Design a thumb screw that locks a rotating platter by pulling it down on its seat. Radii are from the platter's axis, heights from its running face.

The screw lies radially, 5 mm below that face, in an M5 thread through an iron wall from radius 43.5 to 50.3. Inside, the platter's steel skirt has a radius of 42.5 and a groove 2 mm deep. The groove's lower flank slopes at 30 degrees to the radial direction, from 6.4 mm below the face at its mouth to 5.25 at its root. The screw must press on that flank and not on the groove's floor.

Above the running face the platter overhangs to radius 50. Fingers give about 0.3 N m, with no tool. Half a turn back should free the platter, and the screw, not the groove, should take the wear. 1,500 a year, in oil and chips.

Brass is softer than the steel skirt, so wear falls on this cheap piece, and it turns quickly from bar.

The point is a 60 degree cone, which matches the flank. At 0.3 N m an M5 screw pushes with about 300 N. On a 30 degree slope that would become 520 N downwards without friction; with a friction coefficient of 0.15 on the flank, some 380 N remain. The cone ends in a flat 1.2 mm across, and in contact it reaches 1.4 mm into the groove, 0.6 mm short of the floor.

From tip to head it measures 14.5 mm, so the head starts at radius 55.6. It must stay outside the platter's rim at radius 50, because at 11.5 mm diameter the head rises 0.75 mm above the running face and would strike it.

The head is 8 mm long and straight-knurled for oily fingers. A relief of 3.9 mm diameter under it lets the thread run out.

CAD program (FreeCAD, mm):

```python
"""Lock screw, along +z from its tip at z = 0 to the head. When it locks, the tip is at radius 41.1 from the platter's axis."""

import math

import FreeCAD as App
import Part
from FreeCAD import Vector

EDGE = 0.5  # chamfer of the head's edges
KNURL_PITCH, KNURL_DEPTH = 1, 0.3
LOCK_D = 5
LOCK_L = 14.5
LOCK_HEAD_D = 11.5
LOCK_HEAD_L = 8
LOCK_TIP_D = 1.2
LOCK_CONE = 30
LOCK_TIP_L = (LOCK_D - LOCK_TIP_D) / 2 / math.tan(math.radians(LOCK_CONE))
LOCK_RELIEF_D, LOCK_RELIEF_L = 3.9, 1.6


def knurl(d, start, end):
    """The grooves of a straight knurl."""
    r = d / 2
    corners = [
        Vector(r + KNURL_DEPTH, 0, start),
        Vector(r, KNURL_DEPTH, start),
        Vector(r - KNURL_DEPTH, 0, start),
        Vector(r, -KNURL_DEPTH, start),
    ]
    profile = Part.Face(Part.makePolygon(corners + corners[:1]))
    groove = profile.extrude(Vector(0, 0, end - start))
    count = round(math.pi * d / KNURL_PITCH)
    return [groove.rotated(Vector(0, 0, 0), Vector(0, 0, 1), i * 360 / count) for i in range(count)]


top = LOCK_L + LOCK_HEAD_L
outline = [
    (0, 0),
    (LOCK_TIP_D / 2, 0),
    (LOCK_D / 2, LOCK_TIP_L),
    (LOCK_D / 2, LOCK_L - LOCK_RELIEF_L),
    (LOCK_RELIEF_D / 2, LOCK_L - LOCK_RELIEF_L),
    (LOCK_RELIEF_D / 2, LOCK_L),
    (LOCK_HEAD_D / 2 - EDGE, LOCK_L),
    (LOCK_HEAD_D / 2, LOCK_L + EDGE),
    (LOCK_HEAD_D / 2, top - EDGE),
    (LOCK_HEAD_D / 2 - EDGE, top),
    (0, top),
    (0, 0),
]
profile = Part.Face(Part.makePolygon([Vector(r, 0, z) for r, z in outline]))
screw = profile.revolve(Vector(0, 0, 0), Vector(0, 0, 1), 360)
screw = screw.cut(knurl(LOCK_HEAD_D, LOCK_L, top))

result = screw
Part.show(result)
```
